A freestyle quadcopter hits gates and ground nose first. This piece shields the front edge of its floor plate.

Positions from the frame's centre, x right, y forward, mm:

- The floor plate is a laminate 2 thick. Its nose has lobes of 4 radius round screws at (±13.5, 75.7), joined by a hollow edge of 22 radius that reaches back to y = 76.7
- Two M3 x 10 button screws come up through this piece and the plate, and need 6 of thread in the posts above
- The screw heads are 1.65 high, and the ground is 4 below the plate
- The posts stand on the plate's top face, so nothing may lie between them and it
- Stay behind y = 90, and within 20 of the centre line for the propellers
- Wet grass and grit; replaceable; 800 a year

A laminated edge splits when it is hit end-on, so metal goes in front of it. The bumper has a stepped section: a 2 mm lip under the plate and a rim in front, flush with the plate's top.

The screws settle the lip. Ten millimetres less 2 of lip and 2 of plate leaves the 6 mm of thread. The heads then end 0.35 mm above the ground.

The step follows the plate's nose with 0.1 mm of play, so a blow is passed along the edge and not only to the screws. The rim is 4.5 mm thick in the middle and about 3 mm straight ahead of the screws, and thins towards its sides, which end at y = 78. The screw holes are 3.2 mm.

I mill it in 7075-T6 aluminium, from above on a carrier that a second set-up faces off, and anodise it. The top has a shallow recess of 11 x 2.4 mm.

CAD program (CadQuery, mm):

```python
"""Bumper."""

from math import asin, atan2, cos, hypot, sin
import cadquery as cq

PLATE_T = 2
M3_CLEAR = 3.2
MOTOR_SPAN, MOTOR_BASE = 185, 145
SMALL_STACK = 20
CLAMP_PITCH = 16.5
INNER_SCREW = cq.Vector(SMALL_STACK / 2, SMALL_STACK / 2)
MOTOR = cq.Vector(MOTOR_SPAN / 2, MOTOR_BASE / 2)
ARM_WAY = (MOTOR - INNER_SCREW).normalized()
OUTER_SCREW = INNER_SCREW + ARM_WAY * CLAMP_PITCH
FRONT_POST = cq.Vector(13.5, 75.7)
BUMPER_LIP, BUMPER_LOBE_R, BUMPER_RIM_END = 2, 3.6, 78
BUMPER_PLAY = 0.1  # round the plate's nose; the screw holes let the bumper shift 0.2 more
BUMPER_H = BUMPER_LIP + PLATE_T
RECESS_L, RECESS_W, RECESS_Y, RECESS_DEPTH, RECESS_R = 11, 2.4, 79.3, 0.6, 0.9
LOBE_R, CLAMP_LOBE_R = 4, 6  # round the standoff screws and the outer arm screws
FLOOR_SIDE = 15.5


def lobe(centre, r=LOBE_R):
    return (centre.x, centre.y, r)


def waist(x, y, r):
    """A hollow in the right edge, deepest at x, y."""
    return (x + r, y, -r)


def front_bay(y, r):
    return (0, y + r, -r)


def rear_bay(y, r):
    return (0, y - r, -r)


FRONT_CLAMP = lobe(OUTER_SCREW, CLAMP_LOBE_R)
REAR_CLAMP = (OUTER_SCREW.x, -OUTER_SCREW.y, CLAMP_LOBE_R)
BOTTOM_HALF = [rear_bay(-17.5, 22),
               REAR_CLAMP, waist(21.8, 0, 19), FRONT_CLAMP, waist(FLOOR_SIDE, 43, 18), waist(FLOOR_SIDE, 61, 45),
               lobe(FRONT_POST), front_bay(76.7, 22)]
BUMPER_HALF = [rear_bay(74, 20),
               lobe(FRONT_POST, BUMPER_LOBE_R), (12.6, 78.3, 4.6), front_bay(81.3, 35)]
SIDES = (1, -1)


def outline(circles, z=0):
    """The outline, at height z, of a string that is drawn tight along the circles."""
    spans = []
    for (x0, y0, r0), (x1, y1, r1) in zip(circles, circles[1:] + circles[:1]):
        heading = atan2(y1 - y0, x1 - x0) + asin((r0 - r1) / hypot(x1 - x0, y1 - y0))
        outward = cq.Vector(sin(heading), -cos(heading))
        spans.append((cq.Vector(x0, y0) + outward * r0, cq.Vector(x1, y1) + outward * r1))
    first = spans[0][0]
    wire = cq.Workplane("XY", origin=(0, 0, z)).moveTo(first.x, first.y)
    for (_, end), (onward, _) in zip(spans, spans[1:] + spans[:1]):
        wire = wire.lineTo(end.x, end.y).tangentArcPoint((onward.x, onward.y), relative=False)
    return wire.close()


def whole(half):
    """A right half and its mirror image."""
    return half + [(-x, y, r) for x, y, r in half[::-1] if x]


def pairs(*points):
    return [(side * p.x, p.y) for p in points for side in SIDES]


def bumper_seat():
    """The step in which the bottom plate's nose lies."""
    nose = outline(whole([(x, y, r + BUMPER_PLAY) for x, y, r in BOTTOM_HALF]), BUMPER_LIP).extrude(PLATE_T)
    rim_ends = (
        cq.Workplane("XY", origin=(0, 0, BUMPER_LIP))
        .pushPoints(pairs(cq.Vector(FRONT_POST.x + LOBE_R, BUMPER_RIM_END - 1.5 * LOBE_R)))
        .rect(2 * LOBE_R, 3 * LOBE_R)
        .extrude(PLATE_T)
    )
    return nose.union(rim_ends)


recess = (
    cq.Workplane("XY", origin=(0, RECESS_Y, BUMPER_H - RECESS_DEPTH))
    .rect(RECESS_L, RECESS_W)
    .extrude(RECESS_DEPTH)
    .edges("|Z")
    .fillet(RECESS_R)
)

bumper = (
    outline(whole(BUMPER_HALF))
    .extrude(BUMPER_H)
    .cut(bumper_seat())
    .cut(recess)
    .pushPoints(pairs(FRONT_POST))
    .circle(M3_CLEAR / 2)
    .cutBlind(BUMPER_H)
)

result = bumper
```
